Three buttons on top of a household robot pass a finger's push to switches on a board below. Heights z are from the floor, x and y from the robot's centre, in mm.
1. Round holes in the cover, Ø14, at (−110,0) and (−101,±16). The cover lies between z76.3 and z78.5.
2. The switches' tops are at z73.8 under the hole centres; stroke 0.5.
3. The deck's top is z72.5. It is open under the buttons from x−121 to −86, |y| up to 23.
4. Two cover bosses, Ø4.5 at the deck and Ø4.58 at the cover, stand on the deck at (−80,±13) and are free to locate the part.
5. Each button moves alone, returns by itself, and adds little to the switch's own force.
6. 100,000 sets of three a year, fitted by hand in one move.

One fitting move for three buttons means one piece, so the keys hang on springy arms from a common bar. ABS is elastic enough for a 0.5 mm stroke and moulds in one shot.

The bar has a straight hole for each boss, 4.8 mm wide. Round pads at both holes fill the height from deck to cover, so the closed cover traps the part without a screw.

The arms are 2.6 mm wide and 1.1 mm thick. The shorter ones carry their key about 17 mm from the bar, and 0.5 mm takes 3 × 2,200 × 0.29 / 17.4³ × 0.5 = 0.2 N, little beside a switch's click.

The keys are 13.5 mm across at their foot, about 0.3 mm clear all round in the cover, and end 0.1 mm below its face. They are hollow under a 1.4 mm top to avoid sink marks, with a 2.4 mm stem that ends on the switch. A solid stem would be 1.7 times as thick as the top, though, where about 0.6 times is the usual limit, and would be likely to draw a sink mark in the middle of each key. So each stem has a 1 mm bore up to the top, which leaves a wall of 0.7 mm at the switch and 0.8 mm at the top, 0.57 times as thick. A cross of two 0.8 mm ribs would still be 1.1 mm thick where they meet, 0.8 times the top.

CAD program (CadQuery, mm):

```python
"""Keypad. Three keys on springy arms from one bar, which the cover's bosses locate."""

import math
import cadquery as cq

DRAFT = 1
WALL = 2
THIN = 1.6
SCREW, SMALL = 2.6, 2.2  # thread-forming screws
BOSS = {SCREW: 5.2, SMALL: 4.5}
DECK_Z, SEAM_Z, COVER_Z, TOP_Z = 70.5, 74, 76.3, 78.5
COVER_SCREWS = [(-80, 13), (-80, -13), (-112, 84), (-112, -84), (-16, 147), (-16, -147), (62, 140), (62, -140), (128, 76), (128, -76)]
BUTTONS, BUTTON_D = [(-110, 0), (-101, 16), (-101, -16)], 14
KEY_BOARD_Z = 66.9


def bearing(a, b):
    return math.degrees(math.atan2(b[1] - a[1], b[0] - a[0]))


def slot(a, b, wide, z0, z1):
    middle = ((a[0] + b[0]) / 2, (a[1] + b[1]) / 2, z0)
    return cq.Workplane("XY", origin=middle).slot2D(math.dist(a, b) + wide, wide, bearing(a, b)).extrude(z1 - z0)


def discs(d, points, z0, z1, draft=0):
    """Discs at z0, extruded to z1 and narrowing by the draft (widening, if that is negative)."""
    return cq.Workplane("XY", origin=(0, 0, z0)).pushPoints(points).circle(d / 2).extrude(z1 - z0, taper=draft)


bar, low, tip = COVER_SCREWS[:2], SEAM_Z + 0.4, KEY_BOARD_Z + THIN + 5.3

body = slot(*bar, 7.6, low, low + 1.1)
for x, y in BUTTONS:
    body = body.union(slot((bar[0][0], y * 0.8), (x, y), 2.6, low, low + 1.1))

hollows = discs(BUTTON_D - 3.2, BUTTONS, low, TOP_Z - 1.5, DRAFT).cut(discs(2.4, BUTTONS, low, TOP_Z - 1.5, -DRAFT))

keys = (
    body.union(discs(BUTTON_D - 0.5, BUTTONS, low, TOP_Z - 0.1, DRAFT))
    .cut(hollows)
    .union(discs(2.4, BUTTONS, low, tip))
    # Bores that keep the stems' walls thin, against sink marks in the keys
    .cut(discs(1, BUTTONS, tip, TOP_Z - 1.5, DRAFT))
)

result = (
    keys.union(discs(7.6, bar, low + 1.1, COVER_Z), clean=False)
    .union(discs(7.6, bar, low, DECK_Z + WALL), clean=False)
    .cut(discs(BOSS[SMALL] + 0.3, bar, DECK_Z, TOP_Z), clean=False)
)
```
